- A steel tube carries a robot's cables up through its swing axis. This piece guards them at the tube's upper mouth.
- The tube: bore 88 mm, end face about 94 mm across, standing upright and fixed.
- The cables: a bundle of about 30 mm and a 10 mm air hose. The bundle twists by up to 180° each way and rubs on the mouth as it does.
- Above: the turret is lifted off over the tube, and its seal has a 100 mm bore. Whatever stays on the tube must pass through.
- Keep at least 75 mm clear inside.
- It must stay in place without tools or upkeep. Dry, some dust.
- Needed: 400 a year.

Cables that twist against a steel edge wear through, so the mouth gets a lining of acetal, which is smooth and needs no grease. At 400 a year it is turned from tube; a mould wouldn't pay.

The sleeve reaches about 44 mm into the tube and is 0.09 mm larger than the 88 mm bore, so it sits tight when it is pressed in. That grip won't last: on this bore acetal shrinks about 0.009 mm more than steel for each °C, so 10 °C of cooling frees it, and acetal under load also slackens with time. A collar 6 mm thick rests on the tube's end and stops it from sliding down, and its own weight keeps it there. The bundle can't carry a loose sleeve out: it runs beside the air hose, about 23 mm off the swing axis, so its outer cables lie up to 38 mm out. Half a turn over about 0.4 m draws them up by 17 mm at most (√(400² + 119²) = 417), and they go back as it untwists, while the sleeve would have to climb 44 mm. At 98 mm the collar covers the end face and still passes the 100 mm seal.

The bore is 80 mm, which leaves a 4 mm wall. Both ends are bevelled by about 4 mm, so the bundle never bends over a square corner.

CAD program (CadQuery, mm):

```python
"""Cable bush."""

import cadquery as cq

DRIVE_FIT = 0.09
TUBE_BORE = 88
BUSH_BORE = 80
BUSH_L = 45

r = (TUBE_BORE + DRIVE_FIT) / 2
bore_r = BUSH_BORE / 2

# it rests on its collar
outside = (
    cq.Workplane("XZ")
    .polyline([
        (0, -BUSH_L),
        (r - 1, -BUSH_L),
        (r, -BUSH_L + 1),
        (r, 0),
        (48, 0),
        (49, 1),
        (49, 5),
        (48, 6),
        (0, 6),
    ])
    .close()
    .revolve(360, (0, 0, 0), (0, 1, 0))
)

bore = (
    cq.Workplane("XZ")
    .polyline([
        (0, -BUSH_L),
        (bore_r + 4, -BUSH_L),
        (bore_r, -BUSH_L + 4),
        (bore_r, 2),
        (bore_r + 4, 6),
        (0, 6),
    ])
    .close()
    .revolve(360, (0, 0, 0), (0, 1, 0))
)

result = outside.cut(bore)
```
